A flat motor sits with its front end in a gearbox and needs something to hold it there. It must snap on and come off again by hand.

Take the motor's axis at the gearbox face as origin, x along the motor's wide side, z negative toward its rear. The can is 18 x 9.2 with round ends and its rear face is at z -12.7. Behind that come a 5 mm boss, a turning shaft, and two solder tags at x ±6.7, 2 mm high, all of which must stay reachable.

The gearbox has a loop on each side, open from x 10 to 11.3 and 8.4 high, ending at z 3.1. The space beyond is free to z 5.4. Stay within x ±12.3, y ±7 and z -15.5.

The load is small: the motor's stall torque of a few mN m and the tug of its wires. We use 40,000 a year.

The hooks have only about 5 mm of free length in which to bend, so the material must take a high strain. That points to polypropylene, moulded as a cup over the motor.

The cup is 20 x 11.5 mm outside, with 0.06 mm of room a side round the can, which stops the motor from turning. Its 1 mm floor lies against the rear face. A 15.6 x 7.2 mm window lets boss, shaft and tags through.

An arm on each side, 8.2 mm high, goes through its loop. The side wall is left out behind it from z -2 on, so it can bend inward. It tapers from 1.3 mm at the root to 0.65 mm at the hook, which spreads the bending. The hook stands out by 0.55 mm and catches 0.5 mm of the loop, with 0.15 mm of play to let it snap. The mould parts at the rim, with a step to the undersides of the hooks.

The model, in build123d:

```python
"""Motor cover."""

import math
from functools import cache
from build123d import *

DRAFT = 1.0
FINE_DRAFT = 0.5
SNAP_PLAY = 0.15  # behind a hook that has caught
BOX_W = 20.0
COVER_H, COVER_L, COVER_W, COVER_WALL, COVER_ARM_H = 11.5, 13.7, 22.5, 1.0, 8.2
COVER_WINDOW, COVER_NOTCH_X, COVER_NOTCH_L = (15.6, 7.2, 1.2), 7.0, 7.0
COVER_ARM_T, COVER_ARM_FREE, COVER_BARB = (1.3, 0.65), 2.0, 0.55  # an arm at its root and at its hook
LOOP_L = 3.1
MOTOR_W = 18.0
MOTOR_H = 9.2
MOTOR_PLAY = 0.06  # on each side


def drafted(sketch, z0, z1, angle=DRAFT):
    """The sketch extruded from height z0 to z1; its walls lean in by the angle on the way, or out if that is negative."""
    way = math.copysign(1, z1 - z0)
    neutral = Plane((0, 0, z0), z_dir=(0, 0, way))
    solids = []
    for face in sketch.faces():
        solid = Solid.extrude(face.moved(Location((0, 0, z0))), (0, 0, z1 - z0))
        walls = [f for f in solid.faces() if abs(f.normal_at().Z) < 0.5]
        solids.append(solid.draft(walls, neutral, angle) if angle else solid)
    return Part(solids)


def rectangle(x0, x1, y0, y1, radius=0.0):
    with BuildSketch() as sketch:
        with Locations(((x0 + x1) / 2, (y0 + y1) / 2)):
            if radius:
                RectangleRounded(abs(x1 - x0), abs(y1 - y0), radius)
            else:
                Rectangle(abs(x1 - x0), abs(y1 - y0))
    return sketch.sketch


def outline(points):
    """A polygon that faces up, whichever way its points run."""
    area = sum(a[0] * b[1] - a[1] * b[0] for a, b in zip(points, points[1:] + points[:1]))
    with BuildSketch() as sketch:
        Polygon(*(points if area > 0 else points[::-1]), align=None)
    return sketch.sketch


def along_y(sketch, y0, y1):
    """A sketch in x and z, extruded from y0 to y1."""
    return Part([Solid.extrude(Plane.XZ.offset(-y0) * face, (0, y1 - y0, 0)) for face in sketch.faces()])


def both_sides(*parts):
    return [p for part in parts for p in (part, part.mirror(Plane.YZ))]


def turned(part, angles, y=0.0):
    return [Location((0, y, 0), (0, 0, angle)) * part for angle in angles]


COVER_HOOK_Z = LOOP_L + SNAP_PLAY


def cover_notches():
    notch = drafted(rectangle(-MOTOR_W / 2 - 0.1, -COVER_NOTCH_X, MOTOR_H / 2 - 1.6, COVER_H / 2 + 0.5), -COVER_NOTCH_L, 0, -FINE_DRAFT)
    return turned(notch, (0, 180))


def cover_relief():
    """The side walls are left out behind the two tapered arms, which bend inward to pass their loops."""
    root, hook = (COVER_W / 2 - t for t in COVER_ARM_T)
    side = [(root, -COVER_ARM_FREE), (hook, COVER_HOOK_Z), (hook + 0.3, COVER_HOOK_Z + 2)]
    half = COVER_ARM_H / 2 + 0.2
    return along_y(outline(side + [(-x, z) for x, z in reversed(side)]), -half, half)


@cache
def make_motor_cover():
    hook_z, arm_in, arm_out = COVER_HOOK_Z, BOX_W / 2, COVER_W / 2
    with BuildPart() as cover:
        add(drafted(rectangle(-BOX_W / 2, BOX_W / 2, -COVER_H / 2, COVER_H / 2, 0.4), 0, -COVER_L, FINE_DRAFT))
        add(drafted(rectangle(-arm_out, arm_out, -COVER_ARM_H / 2, COVER_ARM_H / 2), hook_z, -COVER_L, FINE_DRAFT))
        tip = arm_out + COVER_BARB
        hook = outline([(arm_in, hook_z), (tip, hook_z), (tip, hook_z + 0.4), (arm_out, hook_z + 2), (arm_in, hook_z + 2)])
        add(both_sides(along_y(hook, -COVER_ARM_H / 2, COVER_ARM_H / 2)))
        room = rectangle(-MOTOR_W / 2 - MOTOR_PLAY, MOTOR_W / 2 + MOTOR_PLAY, -MOTOR_H / 2 - MOTOR_PLAY, MOTOR_H / 2 + MOTOR_PLAY, 1.5)
        add([drafted(room, COVER_WALL - COVER_L, 0, -FINE_DRAFT), cover_relief(), *cover_notches()], mode=Mode.SUBTRACT)
        with BuildSketch(Plane.XY.offset(-COVER_L)):
            RectangleRounded(*COVER_WINDOW)
        extrude(amount=COVER_WALL, mode=Mode.SUBTRACT)
    return cover.part


result = make_motor_cover()
```
